This part ends the waist travel of a robot arm by meeting a rubber damper on the fixed base, 84 mm from the axis, with the drive pushing at up to 157 N m. It sits in a 7 mm thick aluminium flange with a reamed 10 mm through hole; the casting bolted on top has a matching reamed hole, 8.5 mm deep beyond a recess 12.5 mm across and 1.6 mm deep. The damper spans 3.5 to 11.5 mm below the flange, directly on a fixed rim that must not be touched, and 300 arms are built a year.

The push is 157 / 0.084 = 1.87 kN. The pin hangs 10 mm below the flange, which covers 6.5 mm of the damper's height and stays 1.5 mm off the rim. The force acts about 6.75 mm below the flange, so the bending moment is 12.6 N m and the stress in the 9.96 mm pin is about 130 MPa. Quenched and tempered 42CrMo4 leaves a wide margin for a harder hit than the damper can soften.

A spigot 8 mm long enters the upper casting, so both castings hold the pin upright. Between them a collar, 12 mm across and 1.5 mm thick, lies in the recess. Once the castings are bolted together the pin can neither drop nor rise, and it needs no thread or glue.

It is turned from both ends in a collet, with a 1 mm chamfer at the lower tip.

The part in CadQuery (millimetres):

```python
"""Stop pin, upright about its own axis. z = 0 is the collar's underside, on the flange's top face, 7 mm above the flange's underside."""

import cadquery as cq

LEAD = 0.5
SLIP = 0.04

STOP_PIN_D = 10
STOP_COLLAR, STOP_SPIGOT = (12, 1.5), 8  # the collar is shut in between the flange and the casting on top

pin = (
    cq.Workplane("XY", origin=(0, 0, -17))
    .circle((STOP_PIN_D - SLIP) / 2)
    .extrude(17 + STOP_COLLAR[1] + STOP_SPIGOT)
    .faces("<Z").edges().chamfer(1)
    .faces(">Z").edges().chamfer(LEAD)
)
collar = cq.Workplane("XY").circle(STOP_COLLAR[0] / 2).extrude(STOP_COLLAR[1])

result = pin.union(collar)
```
